Design the piece that leads 115 A from a cable clamp to the break of an isolator pole. There are six per switch, 24,000 a year.

Datum: pole centre; x along the contact stroke, y toward the cable; mm.

- Moving contacts: a sprung pair, 6 wide, reaching to y 12.5. Its centre slides from x −6.5 (open) to +6.5. The pair rests 2.4 apart, and each should lift 0.3 when closed. Open gap: 6. The carrier's leg fills y 0 to 5.
- Arc plates: the nearest has its face at x 2.4, and is solid across from y 17 to 20.5.
- Housing: side walls at x ±11.8. A cross wall from y 19 to 22 has a slot from x 3.6 to 11.8. A second wall starts at y 28.7, outside x ±9.1.
- Clamp: 15 long, centred at y 37, window 12.5 wide. Its screw presses from the front, the strands from behind. Live metal must end by y 44.5.

Cables push and pull on it during wiring.

Copper carries the current with little loss, and at 24,000 a year a flat piece is blanked from strip. Silver plating keeps the contact faces conducting.

The pair's rest gap plus two lifts of 0.3 mm gives a thickness of 3 mm. The blade's edge stands at x 2.5, exactly 6 mm from the open pair. It begins at y 7, which clears the carrier's leg by 2 mm and gives 5.5 mm of overlap with the pair.

Both faces are bevelled at 20° over 3.3 mm, down to a nose of 0.6 mm. The nose leads the blade between the contacts, and takes the arc away from the flat that carries the current.

Beyond the nose the edge steps back to x 4.5, which leaves 2.1 mm to the arc plate. The neck is then 7.1 × 3, about 21 mm², or 5.5 A/mm².

Shoulders at y 22 and 28.7 bear on the two cross walls, so the cable's push and pull don't reach the blade. The tail is 12 mm wide, to pass the clamp's window.

The model, in build123d:

```python
"""Fixed contact. The arc roots on the blade's nose, off the flat that carries the current."""

from math import radians, tan
from build123d import *

CUT = Mode.SUBTRACT
RAMP_ANGLE = 20
WALL = 2.4
POLE = 26
CLAMP_L = 15
CLAMP_Y = 37
BLADE_T = 3
BLADE_BEVEL = 3.3
BLADE_TIP = 7
BLADE_NECK = 4.5
SHOULDER_Y = 22
TAIL_W = 12
BRIDGE_W = 6
BRIDGE_L = 25
STROKE = 13
BREAK = 6
BLADE_X = (BRIDGE_W - STROKE) / 2 + BREAK
BEVEL_DROP = BLADE_BEVEL * tan(radians(RAMP_ANGLE))
BEVEL_END = BRIDGE_L / 2 + 4
SEAT_Y = CLAMP_Y - CLAMP_L / 2 - 0.8
TAIL_END = CLAMP_Y + CLAMP_L / 2
SHOULDER_X = (POLE - WALL) / 2 - 0.2


def contact_outline():
    nose, tail = BRIDGE_L / 2 + 1, TAIL_W / 2
    return [(BLADE_X, BLADE_TIP), (SHOULDER_X, BLADE_TIP), (SHOULDER_X, SEAT_Y), (tail, SEAT_Y), (tail, TAIL_END), (-tail, TAIL_END), (-tail, SEAT_Y),
            (-SHOULDER_X, SEAT_Y), (-SHOULDER_X, SHOULDER_Y), (BLADE_NECK, SHOULDER_Y), (BLADE_NECK, nose + 2), (BLADE_X, nose)]


with BuildPart() as p:
    with BuildSketch() as s:
        Polygon(*contact_outline(), align=None)
        fillet(s.vertices(), BLADE_T / 2)
    extrude(amount=BLADE_T / 2, both=True)
    with BuildSketch(Plane.XZ):  # bevels lead the blade between the moving contacts
        Polygon((BLADE_X, BLADE_T / 2), (BLADE_X, BLADE_T / 2 - BEVEL_DROP), (BLADE_X + BLADE_BEVEL, BLADE_T / 2), align=None)
        mirror(about=Plane.XZ)
    extrude(amount=BEVEL_END, dir=(0, 1, 0), mode=CUT)

result = p.part
```
